- The wheel centre of a toy car, used at all four corners: 320,000 a year.
- Datum: the wheel's middle plane, on its axis.
- Axle: cross-shaped, 4.78 mm across, arms 1.8 mm wide. The wheel must stay on in play and pull off by hand.
- Tyre: rubber, stretched on. Its bead is 16 mm inside and 3 mm wide, about the middle plane, with two opposite notches 2.4 mm wide and cut out to 8.6 mm radius. Beside the bead its bore is 17.5 mm. The narrower tyre is 8 mm wide.
- Inboard at the front: a fixed rail face 4.7 mm from the datum, with a 6.2 mm counterbore round the axle. The wheel may rub there; the tyre may not.
- Inboard at the rear: a 7.2 mm bush that ends 4.5 mm from the datum.
- Loads: 17 N radial; 0.115 N m when a driven wheel is held.
- Dry, indoors.

Two jobs shape this part: gripping a cross axle by hand force, and driving a stretched tyre. It is injection moulded in ABS along its axis, with two slides for the rim and its groove.

The groove is 16 mm across and 3 mm wide. Two keys cross it and engage the tyre's notches, so at 0.115 N m each key would carry about 7 N if the tyre had no friction. On a flank 0.6 mm high and 3 mm wide that is 3.9 MPa, too much for rubber on so low a step, so the tyre relies on the friction of its stretch as well. Whether the two together hold 0.115 N m is still to be tried on a held wheel; if the tyre creeps, add a second pair of keys and notches.

The 7.4 mm boss stands 0.5 mm proud of the 8 mm wide rim on both sides. It is wider than the rail's counterbore, so it bears on the rail and keeps the tyre off it. Either side can face inward.

The cross bore clears the axle by 0.04 mm and grips it only on four small lands, 0.06 mm tight, on the tips of one arm. The other arm is free, so the boss can spring oval. Between the lands the bore is 0.05 mm wider on each side, so square inner ends would lock the core pins in the mould. Each inner end therefore has a ramp 0.3 mm long, and the core pins draw only after the steel round the boss has gone, so that the boss can spring off them. It then opens by 0.1 mm across the lands, 2 % of the bore, which ABS stands while it is warm. A 1.6 mm web joins boss and rim, with two curved openings.

CAD program (CadQuery, mm):

```python
"""Hub."""

import math
import cadquery as cq

AXLE_D, AXLE_ARM = 4.78, 1.8
AXLE_PLAY, AXLE_GRIP, LAND_W, LAND_L, LAND_Z = 0.04, 0.06, 0.8, 1.0, 2.8  # a cross bore clears its axle, and grips it on small lands
LAND_RAMP = 0.3  # length of the ramp at each land's inner end; the core pins draw after the steel round the boss
HUB_D, HUB_W, HUB_WEB, HUB_BOSS_D, HUB_WELL_D, HUB_OPENING = 18, 8, 1.6, 7.4, 12.8, 70
BEAD_D, BEAD_W, BEAD_KEY = 16, 3, 2.4
HUB_THRUST = 0.5  # the boss stands proud by this, and keeps the tyre off the rail


def post(d, z0, z1, draft):
    """A round post of that diameter at z0, which narrows by the draft toward z1."""
    h = abs(z1 - z0)
    return cq.Solid.makeCone(d / 2, d / 2 - h * math.tan(math.radians(draft)), h, cq.Vector(0, 0, z0), cq.Vector(0, 0, z1 - z0))


def cross(play=0.0):
    """The section of a cross axle, or of a bore that is larger by play."""
    return (
        cq.Sketch()
        .rect(2 * AXLE_D, AXLE_ARM + play)
        .rect(AXLE_ARM + play, 2 * AXLE_D)
        .circle((AXLE_D + play) / 2, mode="i")
        .clean()
    )


def cross_bore(length, lands=(), lead_in=0.4, grip=AXLE_GRIP):
    """A cross bore about z = 0, with a lead-in at each end. At each height in lands, two lands grip the tips of one arm;
    the other arm is clear, so that the wall round the bore springs oval. A ramp at each land's inner end lets it spring off the core pin."""
    tip, rise, end = (AXLE_D - grip) / 2, (AXLE_PLAY + grip) / 2, -LAND_L / 2
    # two lands about z = 0, with their ramps below; the ramps run on past the bore's wall
    core = (
        cq.Workplane("XZ")
        .polyline([(0, end - 3 * LAND_RAMP), (tip + 3 * rise, end - 3 * LAND_RAMP), (tip, end), (tip, LAND_L), (0, LAND_L)])
        .close()
        .revolve(360, (0, 0), (0, 1))
    )
    pair = (
        cq.Workplane("XY")
        .workplane(offset=LAND_L / 2)
        .rect(2 * AXLE_D, LAND_W)
        .extrude(-LAND_L - 2 * LAND_RAMP)
        .cut(core)
    )
    bore = cq.Workplane("XY").placeSketch(cross(AXLE_PLAY)).extrude(length / 2, both=True)
    for z in lands:  # each ramp faces the bore's middle
        bore = bore.cut(pair.rotate((0, 0, 0), (1, 0, 0), 0 if z > 0 else 180).translate((0, 0, z)))
    for side in (-1, 1):
        bore = bore.union(post(AXLE_D + lead_in, side * length / 2, side * (length / 2 - lead_in), draft=60))
    return bore


def polar(r, angle):
    return r * math.cos(math.radians(angle)), r * math.sin(math.radians(angle))


def arc_slot(r, width, start, end):
    """The outline of a round-ended slot along an arc of radius r."""
    inner, outer, mid = r - width / 2, r + width / 2, (start + end) / 2
    return (
        cq.Workplane("XY")
        .moveTo(*polar(outer, start))
        .threePointArc(polar(outer, mid), polar(outer, end))
        .tangentArcPoint(polar(inner, end), relative=False)
        .threePointArc(polar(inner, mid), polar(inner, start))
        .tangentArcPoint(polar(outer, start), relative=False)
        .close()
    )


bead_keys = (
    cq.Workplane("XY")
    .rect(HUB_D, BEAD_KEY)
    .extrude(BEAD_W / 2, both=True)
    .intersect(cq.Workplane("XY").circle(HUB_D / 2 - 0.4).extrude(BEAD_W, both=True))
)

# groove for the tyre's bead
groove = cq.Workplane("XY").circle(HUB_D).circle(BEAD_D / 2).extrude(BEAD_W / 2, both=True).cut(bead_keys)

hub = cq.Workplane("XY").circle(HUB_D / 2).extrude(HUB_W / 2, both=True).edges("%CIRCLE").chamfer(0.4).cut(groove)
for side in (-1, 1):
    hub = (
        hub.cut(post(HUB_WELL_D, side * HUB_W / 2, side * HUB_WEB / 2, draft=1))
        .union(post(HUB_BOSS_D, side * HUB_WEB / 2, side * (HUB_W / 2 + HUB_THRUST), draft=1))
        .cut(post(AXLE_D + 0.4, side * HUB_W / 2, side * (HUB_W / 2 + HUB_THRUST), draft=-8))
    )

middle = (HUB_WELL_D + HUB_BOSS_D) / 4
for start in (135 - HUB_OPENING / 2, 315 - HUB_OPENING / 2):
    opening = arc_slot(middle, (HUB_WELL_D - HUB_BOSS_D) / 2 - 0.4, start, start + HUB_OPENING)
    hub = hub.cut(opening.extrude(HUB_WEB, both=True))

result = hub.cut(cross_bore(HUB_W, lands=(-LAND_Z, LAND_Z)))
```
